This part ends a small robot's wrist: grippers bolt to it, and it houses their supply board. Datum: tool face z 0, +Z toward the wrist.
- Tool side: ISO 9409-1-50-4-M6, with spigot 63 × 6 mm, recess 31.5, M6 at 45°, 6 mm pin at 0°.
- Wrist side: output spigot 55.96 mm, end face at z 35.5; eight radial M2.5 threads at z 40.1, first at 33.75°; a 3 mm pin at 90°, radius 24.5, reaching 4 mm in. From z 43.5 the 66 mm wrist body turns past.
- A rubber band will cover the screws. A 54 × 1 mm O-ring in the bore's corner at z 35.5, squeezed by a 1.4 mm chamfer on the spigot's end, seals the joint.
- Inside: a round board 41 mm across, on three M2.5 at 60°, 180° and 300° on a 35 mm circle, solder tails below; a wire coil above it that opens to 40 mm.
- Tool socket at 0°, z 18.5: thread M10 × 1, 8 mm long, rim 11.7 × 1.5 mm, not protruding.
- Load: 3 kg, and 23 N m about Z. IP65. 500 a year.

One piece of 6061 bar gives a closed cup with no joint to seal between the tool face and the electronics. Turning makes the spigot, the recess and the wrist bore; milling adds the holes and three 60° reliefs in the spigot.

The body is 66 mm across, like the wrist. Its cavity is 42 mm, which passes the board and leaves a seat 7 mm wide for the wrist's spigot. The board lies on a ledge at z 13, over a pocket 4 mm deep for its solder tails. A 3 mm floor remains between that pocket and the tool recess.

The socket sits in a 12 mm spot face 2.1 mm deep, so its 1.5 mm rim stays below the surface. The wall behind it gives the thread its full 8 mm.

The eight radial screws share 23 / 0.028 = 820 N, about 103 N each. Their collar stops 0.3 mm short of the turning wrist.

CAD program (build123d, mm):

```python
"""Tool flange. Here z = 0 lies 36.5 mm above the tool face, the brief's datum; +Z runs toward the wrist, as there."""

import functools
import math
from dataclasses import dataclass
from build123d import *

TOOL_BODY, TOOL_SPIGOT = 82, 6
CLEARANCE = {2: 2.2, 2.5: 2.7, 3: 3.2, 6: 6.6}
COUNTERSUNK = 2.24  # head of ISO 10642, in diameters
TAP_ROOM = 1  # thread beyond a screw's tip
BAND_WALL = 1.2
RUNNING_GAP = 0.3
SEAT_BACK = 1  # the spigot's face bears this far below z = 0
SEAT_WIDTH = 7
SCREW_SINK = 0.15
DOWEL_DEPTH = 4.5
DOWEL_HOLE = 3.2
LEAD_IN = 0.4
REAR_WALL = 3
GEAR_INSET = 2
SPLINE_WIDTH = 6
PLATE = 3.5
WEB = 8
SHAFT_INSET = 13.5  # from the gear's output face to the shaft's nose
SLEEVE_LENGTH = 4
AIR_GAP = 0.5
ENCODER_PLATE = 3.42
DRIVE_PLATE = 1.9
LOWER_PILLAR = 24
UPPER_PILLAR = 13
SPACER = 3
BOARD = 1.6
ENCODER_PLATE_Z = LOWER_PILLAR
DRIVE_PLATE_Z = ENCODER_PLATE_Z + ENCODER_PLATE + UPPER_PILLAR
BOARD_Z = DRIVE_PLATE_Z + DRIVE_PLATE + SPACER


@dataclass(frozen=True)
class Size:
    """A size of joint module. Its origin is where the axes of the T cross; +Z runs to the cap, +X out of the side port."""

    name: str
    d: float
    front: float  # to the output end
    rear: float  # to the cap's end
    seam: float  # to the cap's edge, on the axis
    port: float  # to the port's band
    band: float
    blend: float
    cap_edge: float
    post_r: float
    post: float
    spigot: float
    screw: float
    radial_screws: int
    radial_length: float
    gear_d: float
    gear_length: float
    pitch_d: float
    spline_d: float
    race_d: float
    fixed_circle: float
    fixed_screws: int
    fixed_length: float
    output_circle: float
    output_screws: int
    ratio: int
    stator_d: float
    stack: float
    winding: float
    rotor_d: float
    brake_d: float
    brake_torque: float
    lead_r: float
    rated: float
    peak: float
    watts: int
    grams: tuple  # gear, stator, rotor, brake

    r = property(lambda s: s.d / 2)
    gear_z = property(lambda s: GEAR_INSET - s.front)
    gear_back = property(lambda s: s.gear_z + s.gear_length)
    ring_z = property(lambda s: s.gear_z + SPLINE_WIDTH + AIR_GAP)
    shoulder_z = property(lambda s: s.gear_back + PLATE)
    stack_z = property(lambda s: s.shoulder_z + 1 + s.winding)
    web_z = property(lambda s: s.stack_z + s.stack + s.winding + 1)
    sleeve_z = property(lambda s: s.web_z - AIR_GAP - SLEEVE_LENGTH)
    deck_z = property(lambda s: s.web_z + WEB)
    nose_z = property(lambda s: s.gear_z + SHAFT_INSET)
    face_z = property(lambda s: -s.front - s.band - SEAT_BACK)
    board_top = property(lambda s: s.deck_z + BOARD_Z + BOARD)
    board_r = property(lambda s: s.post_r + 4)
    plate_r = property(lambda s: s.lead_r - 3.5)
    sleeve_r = property(lambda s: max(s.stator_d / 2 + 3, s.post_r + 2.5))
    harness_x = property(lambda s: min(s.sleeve_r + 1.7, s.r - REAR_WALL - 3.5))
    brake_circle = property(lambda s: s.brake_d - 6)
    fixed_thread = property(lambda s: s.ring_z + s.fixed_length - s.shoulder_z + TAP_ROOM)
    collar_r = property(lambda s: s.r - BAND_WALL)
    radial_z = property(lambda s: s.band / 2 + 0.1)
    dowel_y = property(lambda s: (s.spigot - SEAT_WIDTH) / 2)
    radial_angles = property(lambda s: spread(s.radial_screws, 90 - 90 / s.radial_screws))
    output_angles = property(lambda s: spread(s.output_screws, 90 + 90 / s.radial_screws))
    fixed_angles = property(lambda s: spread(s.fixed_screws, 180 / s.fixed_screws))
    radial_thread = property(lambda s: s.radial_length + SCREW_SINK - (s.collar_r - s.spigot / 2) + TAP_ROOM)


SMALL = Size(
    "14S", d=66, front=44.5, rear=69.5, seam=31.5, port=38.5, band=7, blend=5, cap_edge=6.5, post_r=24.5, post=8,
    spigot=56, screw=2.5, radial_screws=8, radial_length=8,
    gear_d=60, gear_length=23.5, pitch_d=35.5, spline_d=48, race_d=44, fixed_circle=54.5, fixed_screws=6, fixed_length=25, output_circle=42, output_screws=8, ratio=81,
    stator_d=48, stack=10, winding=3.5, rotor_d=29, brake_d=39, brake_torque=0.32, lead_r=22.5, rated=8, peak=23, watts=80, grams=(290, 85, 28, 80))
TOOL_SPIGOT_D, TOOL_CIRCLE, TOOL_RECESS, TOOL_PIN, TOOL_DEPTH = 63, 50, 31.5, 6, 6
RELIEF_D, RELIEF_ANGLE, RELIEF_CORNER = 45, 60, 3
TOOL_BAND = 11.5
TOOL_LENGTH = TOOL_BODY + TOOL_SPIGOT - SMALL.front - SMALL.band
TOOL_LEDGE, TOOL_FLOOR, TOOL_FLOOR_D = 23.5, 27.5, 29
TOOL_BOARD_CIRCLE = 35
TOOL_BOARD_ANGLES = (60, 180, 300)
TOOL_BOARD_SCREW = 6
OUTLET_Z = 18
OUTLET_D = 12
OUTLET_THREAD = 10
OUTLET_SPOT = 2.1
LOW = (Align.CENTER, Align.CENTER, Align.MIN)
HIGH = (Align.CENTER, Align.CENTER, Align.MAX)


def spread(count, first=0):
    return [first + k * 360 / count for k in range(count)]


def polar(r, angle):
    return r * math.cos(math.radians(angle)), r * math.sin(math.radians(angle))


def tan(angle):
    return math.tan(math.radians(angle))


def around(r, angles, z=0):
    """Places on a circle, +Z up."""
    return [Pos(*polar(r, a), z) for a in angles]


def radially(r, angles, z):
    """Places on a cylinder, +Z pointing outward."""
    return [Rot(0, 0, a) * Pos(r, 0, z) * Rot(0, 90, 0) for a in angles]


def contour(corners):
    """Corners (r, z) or (r, z, edge) as points (r, z, radius of the arc that ends there). A positive edge is a chamfer, a negative one a radius."""
    points = []
    for k, (r, z, *edge) in enumerate(corners):
        if not edge:
            points.append((r, z, 0))
            continue
        here = Vector(r, z)
        back, ahead = ((Vector(*corners[i % len(corners)][:2]) - here).normalized() for i in (k - 1, k + 1))
        leg = edge[0] if edge[0] > 0 else -edge[0] / tan(back.get_angle(ahead) / 2)
        a, b = here + back * leg, here + ahead * leg
        points += [(a.X, a.Y, 0), (b.X, b.Y, 0 if edge[0] > 0 else math.copysign(edge[0], back.cross(ahead).Z))]
    return points


def section(*runs):
    """The half section of a round piece, from runs of corners."""
    points = contour([corner for run in runs for corner in run])
    with BuildSketch(Plane.XZ) as sketch:
        with BuildLine():
            for a, b in zip(points, points[1:] + points[:1]):
                if b[2]:
                    RadiusArc(a[:2], b[:2], b[2])
                elif math.dist(a[:2], b[:2]) > 1e-6:
                    Line(a[:2], b[:2])
        make_face()
    return sketch.sketch


def collar_run(s, back=0):
    """The collar round the wrist's spigot, from the band's edge at z = -back over the end to the seat."""
    end = s.band - RUNNING_GAP
    return [(s.collar_r, -back), (s.collar_r, end, 0.2), (s.spigot / 2, end, LEAD_IN), (s.spigot / 2, -SEAT_BACK)]


@functools.cache
def countersinks(s):
    head, hole = COUNTERSUNK * s.screw / 2 + 2 * SCREW_SINK, CLEARANCE[s.screw] / 2
    with BuildPart() as cut:
        with Locations(*radially(s.collar_r + SCREW_SINK, s.radial_angles, s.radial_z)):
            Cone(hole, head, head - hole, align=HIGH)
            Cylinder(hole, s.collar_r - s.spigot / 2 + 0.5, align=HIGH)
    return cut.part


CORNERS = spread(4, 45)


def tool_flange_runs():
    """The tool face lies at z = -TOOL_LENGTH and looks along -Z."""
    body, cavity = TOOL_SPIGOT - TOOL_LENGTH, SMALL.spigot / 2 - SEAT_WIDTH
    collar = collar_run(SMALL, TOOL_BAND - SMALL.band)
    return {
        "face": [(TOOL_SPIGOT_D / 2 - 0.01, -TOOL_LENGTH, LEAD_IN), (TOOL_SPIGOT_D / 2 - 0.01, body), (SMALL.r, body, LEAD_IN)],
        "collar": [(SMALL.r, SMALL.band - TOOL_BAND, 0.5), *collar[:2]],
        "cavity": [*collar[2:], (cavity, -SEAT_BACK, LEAD_IN), (cavity, -TOOL_LEDGE), (TOOL_FLOOR_D / 2, -TOOL_LEDGE), (TOOL_FLOOR_D / 2, -TOOL_FLOOR), (0, -TOOL_FLOOR)],
        "recess": [(0, TOOL_DEPTH - TOOL_LENGTH), (TOOL_RECESS / 2, TOOL_DEPTH - TOOL_LENGTH), (TOOL_RECESS / 2, -TOOL_LENGTH, LEAD_IN)],
    }


def tool_spigot_outline():
    """The spigot with its three reliefs; the pin's side stays whole."""
    with BuildSketch() as spigot:
        Circle(TOOL_SPIGOT_D / 2)
        for angle in (90, 180, 270):
            Polygon((0, 0), polar(SMALL.d, angle - RELIEF_ANGLE / 2), polar(SMALL.d, angle + RELIEF_ANGLE / 2), align=None, mode=Mode.SUBTRACT)
        Circle(RELIEF_D / 2)
        fillet([v for v in spigot.vertices() if v.X < RELIEF_D / 2], RELIEF_CORNER)
    return spigot.sketch


OUTLET = radially(SMALL.r - OUTLET_SPOT, [0], -OUTLET_Z)[0]

with BuildPart() as flange:
    revolve(section(*tool_flange_runs().values()), Axis.Z)
    with BuildSketch(Plane.XY.offset(-TOOL_LENGTH)):
        Circle(SMALL.d)
        add(tool_spigot_outline(), mode=Mode.SUBTRACT)
    extrude(amount=TOOL_SPIGOT, mode=Mode.SUBTRACT)
    with Locations(*around(TOOL_CIRCLE / 2, CORNERS, -TOOL_LENGTH)):
        Cylinder(6 / 2, TOOL_DEPTH + 1.5, align=LOW, mode=Mode.SUBTRACT)
    with Locations((TOOL_CIRCLE / 2, 0, -TOOL_LENGTH)):
        Cylinder(TOOL_PIN / 2, TOOL_DEPTH, align=LOW, mode=Mode.SUBTRACT)
    with Locations(*around(TOOL_BOARD_CIRCLE / 2, TOOL_BOARD_ANGLES, -TOOL_LEDGE)):
        Cylinder(2.5 / 2, TOOL_BOARD_SCREW - BOARD + TAP_ROOM, align=HIGH, mode=Mode.SUBTRACT)
    with Locations(OUTLET):
        Cylinder(OUTLET_THREAD / 2, SMALL.r / 2, align=HIGH, mode=Mode.SUBTRACT)
        Cylinder(OUTLET_D / 2, OUTLET_SPOT + 1, align=LOW, mode=Mode.SUBTRACT)
    add(countersinks(SMALL), mode=Mode.SUBTRACT)
    with Locations((0, SMALL.dowel_y, -SEAT_BACK)):
        Cylinder(DOWEL_HOLE / 2, DOWEL_DEPTH, align=HIGH, mode=Mode.SUBTRACT)

result = flange.part
```
